This part carries everything on a small tracked robot used indoors. The datum is mid-chassis at axle height: x lengthwise, y across, z up.

- Two gearmotors, 33 mm across, with shafts at (-54, +y) and (+54, -y). Their faces lie at y = ±37. Each has a 7.8 mm pilot round the shaft and three M3 threads, evenly spaced on a 26 mm circle, centred 5.5 mm nearer mid-chassis; one thread is level with the shaft, on the mid-chassis side. M3 x 5 screws from outside may enter by 3 mm at most.
- Two M4 idler axles at the other corners, x = ±52.5, with 16 mm washers. They must slide 4.1 mm outward and 1.5 mm inward, and stay level.
- User's boards: 120 x 60 mm flat, M3 fixings, and a way up for a plug 9 mm across.

Loads: 20 N on top; 24 N lengthwise on an idler axle at y = 70.5. Stay within x ±80, y ±40 and z -18 to +30. We need 20,000 a year.

One sheet can be both deck and axle mounts, so I bend four tabs down from a flat deck. At 20,000 a year a progressive die makes it in 5052-H32, which takes a 2 mm inside bend in 2 mm sheet. It is then tumbled and anodised.

The thickness suits the M3 x 5 screws, which are left with 3 mm for the gearbox. It also holds the idlers straight: 24 N acting 32.5 mm from the middle of the tab's sheet twists it by about a quarter of a degree.

The deck's top is 20.5 mm above the axles, so its underside clears the gearboxes by 2 mm. The tabs end 16.5 mm below the axles, level with the gearboxes. Between the tabs the deck narrows to 70 mm, where the bends begin.

Each idler gets a 4.3 mm slot with 6 mm of travel, which keeps the axle level as it slides. Six slots and eight 3.5 mm holes take boards, and a 14 mm hole passes the plug. Extra holes for a 25 mm gearmotor come from the same die.

The model, in build123d:

```python
"""Frame. The deck's top is z = 0."""

import math
from build123d import *

SPROCKET_X = 54.0
SHEET, BEND_R = 2.0, 2.0
DECK_L, DECK_W = 138.0, 78.0
WAIST_W = DECK_W - 2 * (SHEET + BEND_R)
AXLE_DROP = 20.5  # below the deck's top
LUG_L, LUG_DROP, LUG_R = 43.0, 37.0, 10.0  # the four tabs that are bent down
SLOT_W = 4.0
SLOTS = [(-45.0, 29.0, 34.0), (-43.0, 13.5, 39.0), (45.0, 29.0, 34.0)]  # x, y to each side, length
DECK_HOLE_D = 3.5
DECK_HOLES = [(-27.0, 0.0), (-7.5, 0.0), (11.0, 29.0), (11.0, -29.0), (27.0, 22.0), (40.5, -22.0), (55.5, 22.0), (55.5, -22.0)]
CABLE_HOLE_X, CABLE_HOLE_D = -43.0, 14.0
PILOT_HOLE_D = 8.0  # takes the gearbox's pilot
AXLE_SLOT_W, AXLE_TRAVEL = 4.3, 6.0  # the slot keeps the idler's axle at its height, and takes up more than one link
SPARE_AXLE_U, SPARE_AXLE_D = 11.0, 4.5  # close-fitting axle hole, further in
SPARE_HOLE_U, SPARE_HOLE_V = 20.5, 9.0
SMALL_MOTOR_PCD, SMALL_MOTOR_ANGLE = 17.0, 45  # face of a 25 mm gearmotor
M3_CLEAR = 3.4
MOTOR_PCD, SHAFT_OFFSET = 26.0, 5.5


def polar(radius, degrees):
    return radius * math.cos(math.radians(degrees)), radius * math.sin(math.radians(degrees))


DOWN = (Align.CENTER, Align.CENTER, Align.MAX)


def motor_screw_places():
    return [polar(MOTOR_PCD / 2, angle) for angle in (0, 120, 240)]


def lug_holes(motor):
    """(u, v, diameter) from the pilot hole or the slot's middle: u toward the middle of the deck, v down."""
    holes = [(SPARE_AXLE_U, 0, SPARE_AXLE_D)]
    holes += [(SPARE_HOLE_U, way * SPARE_HOLE_V, M3_CLEAR) for way in (1, -1)]
    if motor:
        holes += [(0, 0, PILOT_HOLE_D)]
        holes += [(SHAFT_OFFSET + u, v, M3_CLEAR) for u, v in motor_screw_places()]
        holes += [(*polar(way * SMALL_MOTOR_PCD / 2, SMALL_MOTOR_ANGLE), M3_CLEAR) for way in (1, -1)]
    return holes


CORNERS = [(end, side) for end in (1, -1) for side in (1, -1)]  # a motor sits where the two signs differ

with BuildPart() as frame:
    with BuildSketch(Plane.YZ) as channel:
        for inset, mode in ((0, Mode.ADD), (SHEET, Mode.SUBTRACT)):
            with Locations((0, -LUG_DROP)):
                RectangleRounded(DECK_W - 2 * inset, 2 * (LUG_DROP - inset), BEND_R + SHEET - inset, mode=mode)
        with Locations((0, -LUG_DROP)):
            Rectangle(2 * DECK_W, 2 * LUG_DROP, align=(Align.CENTER, Align.MAX), mode=Mode.SUBTRACT)
    extrude(amount=DECK_L / 2, both=True)
    # the waist between the tabs stays flat
    Box(DECK_L - 2 * LUG_L, DECK_W, LUG_DROP, align=DOWN, mode=Mode.SUBTRACT)
    with BuildSketch():
        Rectangle(DECK_L - 2 * LUG_L, WAIST_W)
    extrude(amount=-SHEET)
    fillet(frame.edges().filter_by(Axis.Y).group_by(Axis.Z)[0], LUG_R)
    with BuildSketch():
        for x, y, length in SLOTS:
            with Locations((x, y), (x, -y)):
                SlotOverall(length, SLOT_W)
        with Locations(*DECK_HOLES):
            Circle(DECK_HOLE_D / 2)
        with Locations((CABLE_HOLE_X, 0)):
            Circle(CABLE_HOLE_D / 2)
    extrude(amount=-SHEET, mode=Mode.SUBTRACT)
    for end, side in CORNERS:
        with BuildSketch(Plane.XZ.offset(-side * (DECK_W - SHEET) / 2)):
            for u, v, d in lug_holes(motor=end != side):
                with Locations((end * (SPROCKET_X - u), -AXLE_DROP - v)):
                    Circle(d / 2)
            if end == side:
                with Locations((end * SPROCKET_X, -AXLE_DROP)):
                    SlotCenterToCenter(AXLE_TRAVEL, AXLE_SLOT_W)
        extrude(amount=SHEET, both=True, mode=Mode.SUBTRACT)

result = frame.part
```
